For a servo motor: the plate that closes the brake housing and carries the encoder and its cover. Lengths run back from the joint with the brake housing.

- Brake housing: 161 H7 bore, 7.5 mm deep, sealed to IP65; eight M8 screws at (±78, ±47) and (±47, ±78) mm; 4.3 mm dowel hole 85 mm above the axis. The plate follows its outline: four finned sides, 113 mm wide and 180 mm across, with a 175 mm round barrel showing between them at the corners.
- A 20 mm shaft passes through. Brake dust must not reach the encoder; a 20 x 35 x 7 mm lip seal is available.
- Encoder: hangs on a flat spring, 42 mm square, with two M3 screws 33 mm left and right of the axis. The spring's seat is at 13 mm, within 0.05. Its square part must float, with 2.1 mm screw heads on its front.
- Encoder cover: 75 mm bore, 4 mm deep; foot face at 9.8 mm over its gasket; four M4 screws at (±34, ±34) mm.
- A loop of brake leads, 58 to 72 mm above the axis, reaches back to the joint plane.
- Yearly need: 3,000.

Seal, encoder seat and housing joint must share one axis, so I turn them on a single 6061-T6 forging. The rim is 9 mm thick.

- **One ring does two jobs.** It is 74.94 mm outside, 60 mm inside and 4 mm high. Its outside centres the cover; its end is the spring's seat at 13 mm. The spring's square, with rounded corners, reaches less than 29 mm from the axis, so it floats free over the hollow of 30 mm radius, and the screw heads have 4 mm.
- **Front side:** a 160.96 mm spigot with an O-ring groove. A central boss holds the lip seal in a 35 mm bore.
- **Pockets:** they leave a 5 mm web. The four ribs lie on the diagonals, which keeps the top free for the brake leads.
- **Threads:** the M4 holes are blind in solid bosses. The M3 holes go through, so their screws need thread lock to close them.

The part in build123d (millimetres):

```python
"""Rear plate. z = 0 is the joint with the brake housing; z points forward, to the motor's drive end, so lengths back from the joint are negative. y is up."""

from math import cos, radians, sin, tan
from build123d import *

FRAME = 180
ARM = 113                  # width of each finned side
BARREL_R, RECESS_R = 87.5, 3.5   # the barrel shows in the four corner recesses
FIN_R = 0.6
TIE_AT = (78, 47)
TIES = [(sx * a, sy * b) for a, b in (TIE_AT, TIE_AT[::-1]) for sx in (1, -1) for sy in (1, -1)]
DOWEL_D = 4
DOWEL_AT = (0, 85)
DOWEL_SEAT = 6
SEAT_D = 161
SPIGOT_D, SPIGOT_L = SEAT_D - 0.04, 7
GLAND_D = 158
GLAND_W = 2.65
GLAND_AT = 1.6
LEAD = 0.5                 # lead-in chamfers
EDGE = 0.3                 # break of the cut edges that a hand meets
DRAFT, RIB_T, POCKET_R, POCKET_CORNER = 5, 4, 73.5, 4.5   # forged pockets
PITCH = {2: 0.4, 2.5: 0.45, 3: 0.5, 4: 0.7, 5: 0.8, 6: 1, 8: 1.25, 12: 1.75}
CLEAR = {2: 2.2, 2.5: 2.9, 3: 3.4, 4: 4.5, 5: 5.5, 6: 6.6, 8: 9}
TAP_DRILL = {2: 1.6, 2.5: 2.05, 3: 2.5, 4: 3.3, 5: 4.2, 6: 5, 8: 6.8, 12: 10.2}
REAR_T = 9
REAR_SEAL = (20, 35, 7)
LEAF_EAR_R = 33
CAP_SCREW_AT = 34
CAP_PILOT_D, CAP_PILOT_BORE, CAP_PILOT_H = 75, 60, 4   # the encoder's spring stands on this ring, and floats over its hollow


def polar(r, degrees):
    return r * cos(radians(degrees)), r * sin(radians(degrees))


def circle_of(r, count, start=0):
    return [polar(r, start + k * 360 / count) for k in range(count)]


def square_of(side):
    return [(sx * side / 2, sy * side / 2) for sx, sy in ((1, 1), (-1, 1), (-1, -1), (1, -1))]


def half_section(points):
    """A turned profile of (radius, z) corners, to revolve about z."""
    with BuildSketch(Plane.XZ) as section:
        with BuildLine():
            Polyline(*points, close=True)
        make_face()
    return section.sketch


def drill_depth(size, thread):
    return thread + 2 * PITCH[size]


def blind_hole(d, depth):
    """A drilled hole with its 140 degree point, from z = 0 downward."""
    with BuildPart() as hole:
        revolve(half_section([(0, 0), (d / 2, 0), (d / 2, -depth), (0, -depth - d / 2 * tan(radians(20)))]), Axis.Z)
    return hole.part


def tapped_hole(size, thread):
    with BuildPart() as hole:
        add(blind_hole(TAP_DRILL[size], drill_depth(size, thread)))
        Cylinder(size / 2, thread, align=(Align.CENTER, Align.CENTER, Align.MAX))
    return hole.part


def dowel_seat():
    with BuildPart() as hole:
        add(blind_hole(DOWEL_D - 0.2, DOWEL_SEAT + 0.6))
        Cylinder(DOWEL_D / 2, DOWEL_SEAT, align=(Align.CENTER, Align.CENTER, Align.MAX))
    return hole.part


def back_face(z, x=0, y=0):
    """A place on a face that looks away from the drive end."""
    return Location((x, y, z), (180, 0, 0))


def plate_outline(stock=0.0):
    with BuildSketch() as outline:
        Rectangle(FRAME + 2 * stock, ARM + 2 * stock)
        Rectangle(ARM + 2 * stock, FRAME + 2 * stock)
        Circle(BARREL_R + stock)
        fillet([v for v in outline.vertices() if max(abs(v.X), abs(v.Y)) < BARREL_R], RECESS_R)
    return outline.sketch


def plate_rim():
    """The outline as it is milled, with its corners rounded like the housings' edge fins."""
    with BuildSketch() as rim:
        add(plate_outline())
        fillet([v for v in rim.vertices() if max(abs(v.X), abs(v.Y)) > BARREL_R], FIN_R)
    return rim.sketch


def spigot(face, way):
    """Corners of a spigot with its O-ring groove, from the shoulder at z = face out to its tip."""
    r, g = SPIGOT_D / 2, GLAND_D / 2
    steps = [(r, 0), (r, GLAND_AT), (g, GLAND_AT), (g, GLAND_AT + GLAND_W), (r, GLAND_AT + GLAND_W), (r, SPIGOT_L - LEAD), (r - LEAD, SPIGOT_L)]
    return [(x, face + way * z) for x, z in steps]


def ribbed_pockets(inner, outer, floor, depth, ribs, bosses=(), start=0):
    """Drafted sectors between radial ribs and round bosses; they open from z = floor over depth (negative: downward)."""
    with BuildSketch(Plane.XY.offset(floor)) as plan:
        Circle(outer)
        Circle(inner, mode=Mode.SUBTRACT)
        with PolarLocations(outer / 2 + 1, ribs, start):
            Rectangle(outer, RIB_T + 2 * abs(depth) * tan(radians(DRAFT)), mode=Mode.SUBTRACT)
        for at, r in bosses:
            with Locations(at):
                Circle(r, mode=Mode.SUBTRACT)
        fillet(plan.vertices(), POCKET_CORNER)
    with BuildPart() as pockets:
        for sector in plan.sketch.faces():
            extrude(sector if sector.normal_at().Z * depth > 0 else -sector, abs(depth), taper=-DRAFT)
        fillet(pockets.edges().filter_by_position(Axis.Z, floor - 0.01, floor + 0.01), POCKET_CORNER / 2)
    return pockets.part


REAR_SEAL_BORE = [(REAR_SEAL[1] / 2 + 2 * LEAD, SPIGOT_L), (REAR_SEAL[1] / 2, SPIGOT_L - 2 * LEAD), (REAR_SEAL[1] / 2, SPIGOT_L - REAR_SEAL[2]),
                  (13, SPIGOT_L - REAR_SEAL[2]), (13, -REAR_T)]
CAP_PILOT = [(CAP_PILOT_D / 2 - 0.03, -REAR_T), (CAP_PILOT_D / 2 - 0.03, LEAD - REAR_T - CAP_PILOT_H), (CAP_PILOT_D / 2 - LEAD, -REAR_T - CAP_PILOT_H),
             (CAP_PILOT_BORE / 2, -REAR_T - CAP_PILOT_H), (CAP_PILOT_BORE / 2, -REAR_T)]
CAP_SCREWS, LEAF_EARS = square_of(2 * CAP_SCREW_AT), circle_of(LEAF_EAR_R, 2)
CAP_THREAD = 9.5


def rear_pockets():
    """Ribbed hollow round the seal boss."""
    return [ribbed_pockets(23.5, POCKET_R, -4, 13, 4, [(at, 7) for at in CAP_SCREWS], start=45)]


with BuildPart() as plate:
    extrude(plate_rim(), -REAR_T)
    chamfer(plate.faces().filter_by(Axis.Z).edges(), EDGE)
    revolve(half_section([(0, 0), *spigot(0, 1), (0, SPIGOT_L)]), Axis.Z)
    revolve(half_section(CAP_PILOT), Axis.Z)
    add(rear_pockets(), mode=Mode.SUBTRACT)
    revolve(half_section([(0, SPIGOT_L), *REAR_SEAL_BORE, (0, -REAR_T)]), Axis.Z, mode=Mode.SUBTRACT)
    with Locations(*TIES):
        Hole(CLEAR[8] / 2)
    with Locations(*[back_face(-REAR_T, *at) for at in CAP_SCREWS]):
        add(tapped_hole(4, CAP_THREAD), mode=Mode.SUBTRACT)
    with Locations(*LEAF_EARS):
        Hole(1.5)
    with Locations(DOWEL_AT):
        add(dowel_seat(), mode=Mode.SUBTRACT)

result = plate.part
```
